- Joins a servo motor to a small planetary gearbox and keeps their axes in line.
- Datum: the motor's flange face and axis; the gearbox lies below it.
- Motor: 70 mm square flange, 60 mm pilot 2.5 mm high, four M5 screws on an 82 mm circle at 45°.
- Gearbox: its face lies 14 mm below the datum, with a 40 mm pilot 1.5 mm high and four M4 threads on a 52 mm circle at 0°.
- The gearbox's clamp screw lies 8.5 mm below the datum and 11 mm off the axis, pointing sideways. A hex key must reach it after assembly through an opening that takes an 8 mm push-in plug.
- Torque: 1.8 Nm at peak. The motor stands on this part.
- Splashed with water.
- 120 needed a year.

Two pilots of different size have to share one axis, so both centrings are cut in one set-up. The part is milled from 6061 plate as a 70 mm square, flush with the motor, and fills the 14 mm between the faces.

The motor's 60 mm recess is 3 mm deep for a 2.5 mm pilot. From its floor the M4 screws are sunk a further 4 mm, so their heads end level with that floor and 0.5 mm clear of the motor. Each counterbore reaches 29.75 mm from the axis, just inside the recess's 30 mm radius. The M5 holes are threaded, because their screws come from the motor's side.

An 8 mm cross hole leads to the clamp screw. It leaves 1.5 mm of metal under the recess and 1.5 mm above the gearbox's face, which is thin but carries little at 1.8 Nm.

The model, in CadQuery:

```python
"""Rotary adapter."""

import cadquery as cq

CLEAR = {3: 3.4, 4: 4.5, 5: 5.5, 6: 6.6}
COUNTERBORE = {3: 6.2, 4: 7.5, 6: 11}
LEAD = 0.5  # lead-in chamfer
CLAMP_Z, CLAMP_Y, ACCESS_D = -8.5, 11, 8  # clamp screw of the input hub, from the motor's face
ROTARY_ADAPTER_T = 14
ROTARY_PILOT = 40
ROTARY_CIRCLE = 52
FRAME = 70
MOTOR_PILOT = 60
MOTOR_CIRCLE = 82

bore, foot = ROTARY_PILOT / 2, -ROTARY_ADAPTER_T

pilots = (
    cq.Workplane("XZ")
    .polyline([
        (0, foot),
        (bore + LEAD, foot),
        (bore, foot + LEAD),
        (bore, -3),
        (MOTOR_PILOT / 2, -3),
        (MOTOR_PILOT / 2, -LEAD),
        (MOTOR_PILOT / 2 + LEAD, 0),
        (0, 0),
    ])
    .close()
    .revolve(360, (0, 0, 0), (0, 1, 0))
)
access = (
    cq.Workplane("YZ", origin=(0, CLAMP_Y, CLAMP_Z))
    .circle(ACCESS_D / 2)
    .extrude(FRAME)
)

adapter = (
    cq.Workplane("XY")
    .rect(FRAME, FRAME)
    .extrude(-ROTARY_ADAPTER_T)
    .edges("|Z")
    .chamfer(3)
    .cut(pilots)
    .copyWorkplane(cq.Workplane("XY", origin=(0, 0, -3)))
    .polarArray(ROTARY_CIRCLE / 2, 0, 360, 4)
    .cboreHole(CLEAR[4], COUNTERBORE[4], 4)
    .copyWorkplane(cq.Workplane("XY"))
    .polarArray(MOTOR_CIRCLE / 2, 45, 360, 4)
    .hole(5)
    .cut(access)
)

result = adapter
```
